Inside a servo motor's tube, this part carries the rear bearing, brake and resolver on one axis. Datum: its front face; angles from the top, counterclockwise seen from the rear. All screws are M3.

- Tube: bore 72, ending at 18.
- Ring ahead of the datum: threads on a 65.5 circle, 50°, 135°, 225°, 310°.
- Brake: 58 diameter, rear face at 1, screws on a 51 circle, 60°, 180°, 300°.
- Bearing: 28 x 8, 5 to 13, shaft 13.9. A cap, 46 x 3, clamps it with screws on a 36 circle, 0°, 120°, 240°.
- Resolver: rim 52.4, front at 18.
- Rear face at 21. Screws on a 59 circle: cover 68°, 180°, 292°; board 90°, 210°, 330°; resolver clamps 33°, 153°, 273°. Earth screw: radius 30, 117°.
- Leads at the top: 16 wide, from radius 25 outward.
- Loads: 50 N radially, 130 N rearward, 1.8 N m; 105 °C. 3,000 a year.

Three seats must agree with the tube's bore: bearing, resolver and rim. I turn them in one chucking from 6061 bar. The rim is drawn at 71.98 mm and is 9 long. Behind it the body drops to 66 mm, which gives the ring's screw heads room in four milled scallops.

At 105 °C the aluminium seat opens about 0.03 mm more than the steel bearing, and the press is only 0.015, so a press alone would let go. The seat is therefore 0.2 mm shallower than the bearing: the ring stands proud and the cap clamps it against a lip 4 mm thick.

In front, a recess of 58.1 mm, 1 mm deep, centres the brake. Its threads are 10 deep, and their holes pass outside the cap's pocket. The resolver's seat has 0.04 mm of play, so the resolver can be turned to its zero. A notch 16 mm wide, milled from radius 25 outward, lets the leads through.

CAD program (build123d, mm):

```python
"""Rear shield. z = 0 is its front face, Z runs to the rear and X to the top.

SHIELD_AT and the other names in _AT count from the motor's mounting face, 150 ahead of that front face.
"""

import math
from build123d import *

TIGHT = 0.015  # press of the bearing in its seat, K7
PLAY = 0.04  # of the resolver's rim in its seat
CENTRING = 0.02  # of the shield's rim in the tube's bore: js6 in JS7
LEAD = 0.5  # lead-in chamfer
PITCH = {2.5: 0.45, 3: 0.5, 4: 0.7, 5: 0.8}  # ISO metric coarse
CLEAR = {2.5: 2.9, 3: 3.4, 4: 4.5, 5: 5.5}  # clearance holes
REAR_OD = 28
REAR_W = 8
GROOVE_PLAY = 0.1
RING_PCD = 65.5
SHIELD_AT, SHIELD_D, SHIELD_RIM, SHIELD_BOSS_D, SHIELD_L = 150, 72, 9, 66, 21
SHIELD_BORE, SHIELD_LIP, BRAKE_SEAT = 24, 5, 1
NOTCH_W, NOTCH_FLOOR, NOTCH_R = 16, 25, 4.5  # way for the leads
SCALLOP_W = 7  # room for the heads of its four screws
REAR_PCD = 59
COVER_CLOCKS, STANDOFF_CLOCKS, CLAMP_CLOCKS, BRAKE_CLOCKS = (68, 180, 292), (90, 210, 330), (33, 153, 273), (60, 180, 300)
RIB_CLOCKS = (50, 135, 225, 310)  # of the screws into the ring; uneven, so that the shield fits one way only
FRAME_EARTH_CLOCK, FRAME_EARTH_R = 117, 30
SHIELD_THREAD, BRAKE_THREAD = 8, 10  # depths of its M3 threads
REAR_BEARING_AT = SHIELD_AT + SHIELD_LIP
CAP_D = 46
CAP_PCD = 36
CAP_CLOCKS = (0, 120, 240)
CAP_PLAY, CAP_NIP = 0.4, 0.2  # the ring stands CAP_NIP proud of its seat
CAP_AT = REAR_BEARING_AT + REAR_W
BRAKE_D = 58
BRAKE_PCD = 51
RESOLVER_AT = 168
RESOLVER_D = 52.4


def tan(degrees):
    return math.tan(math.radians(degrees))


def polar(r, degrees):
    return r * math.cos(math.radians(degrees)), r * math.sin(math.radians(degrees))


def clocked(r, clocks, z=0):
    return [(*polar(r, a), z) for a in clocks]


def facing(r, clocks):
    """Places whose X points away from the axis."""
    return Locations(*[Rot(0, 0, a) * Pos(r, 0) for a in clocks])


def section(*outlines):
    """The half section of a round piece, from lists of (diameter, z)."""
    with BuildSketch(Plane.XZ) as half:
        Polygon(*[(d / 2, z) for outline in outlines for d, z in outline], align=None)
    return half.sketch


def drilled(d, depth):
    """Outline of a drilled hole's end, with the drill's point."""
    return [(d, depth), (0, depth + d / 2 / tan(70))]


def drill_depth(m, thread, spare=3):
    return thread + spare * PITCH[m]


def tapped(m, thread, spare=3):
    """A blind tapped hole, down from z = 0."""
    core = m - PITCH[m]
    outline = [(0, 0), (m, 0), (m, thread), (core, thread), *drilled(core, drill_depth(m, thread, spare))]
    with BuildPart() as hole:
        revolve(section([(d, -z) for d, z in outline]), Axis.Z)
    return hole.part


RESOLVER_FLOOR, CAP_FLOOR = RESOLVER_AT - SHIELD_AT, CAP_AT - CAP_NIP - SHIELD_AT
SHIELD_OUTSIDE = [(SHIELD_BOSS_D - 2 * LEAD, SHIELD_L), (SHIELD_BOSS_D, SHIELD_L - LEAD), (SHIELD_BOSS_D, SHIELD_RIM), (SHIELD_D - CENTRING, SHIELD_RIM), (SHIELD_D - CENTRING, LEAD)]
SHIELD_NOSE = (SHIELD_D - CENTRING - LEAD, 0)
SHIELD_INSIDE = [(RESOLVER_D + 2 * LEAD, SHIELD_L), (RESOLVER_D + PLAY, SHIELD_L - LEAD), (RESOLVER_D + PLAY, RESOLVER_FLOOR), (CAP_D + CAP_PLAY, RESOLVER_FLOOR), (CAP_D + CAP_PLAY, CAP_FLOOR),
                 (REAR_OD + LEAD, CAP_FLOOR), (REAR_OD - TIGHT, CAP_FLOOR - LEAD), (REAR_OD - TIGHT, SHIELD_LIP), (SHIELD_BORE, SHIELD_LIP)]
SHIELD_FRONT = [(BRAKE_D + 0.7, 0), (BRAKE_D + GROOVE_PLAY, 0.3), (BRAKE_D + GROOVE_PLAY, BRAKE_SEAT), (SHIELD_BORE, BRAKE_SEAT)]  # centres the brake
SHIELD_REAR_HOLES = clocked(REAR_PCD / 2, sorted((*COVER_CLOCKS, *STANDOFF_CLOCKS, *CLAMP_CLOCKS)), SHIELD_L) + clocked(FRAME_EARTH_R, [FRAME_EARTH_CLOCK], SHIELD_L)

with BuildPart() as shield:
    revolve(section([SHIELD_NOSE], SHIELD_OUTSIDE[::-1], SHIELD_INSIDE, SHIELD_FRONT[::-1]), Axis.Z)
    with BuildSketch():
        with Locations((NOTCH_FLOOR, 0)):
            RectangleRounded(SHIELD_D / 2, NOTCH_W, NOTCH_R, align=(Align.MIN, Align.CENTER))
    extrude(amount=SHIELD_L, mode=Mode.SUBTRACT)
    with BuildSketch(Plane.XY.offset(SHIELD_RIM)):
        with facing((RING_PCD - SCALLOP_W) / 2, RIB_CLOCKS):
            SlotOverall(2 * SCALLOP_W, SCALLOP_W, align=(Align.MIN, Align.CENTER))
    extrude(amount=SHIELD_L, mode=Mode.SUBTRACT)
    with Locations(*clocked(RING_PCD / 2, RIB_CLOCKS)):
        Hole(CLEAR[3] / 2)
    with Locations(*SHIELD_REAR_HOLES, *clocked(CAP_PCD / 2, CAP_CLOCKS, CAP_FLOOR)):
        add(tapped(3, SHIELD_THREAD), mode=Mode.SUBTRACT)
    with Locations(*[Pos(p) * Rot(180, 0, 0) for p in clocked(BRAKE_PCD / 2, BRAKE_CLOCKS, BRAKE_SEAT)]):
        add(tapped(3, BRAKE_THREAD), mode=Mode.SUBTRACT)

result = shield.part
```
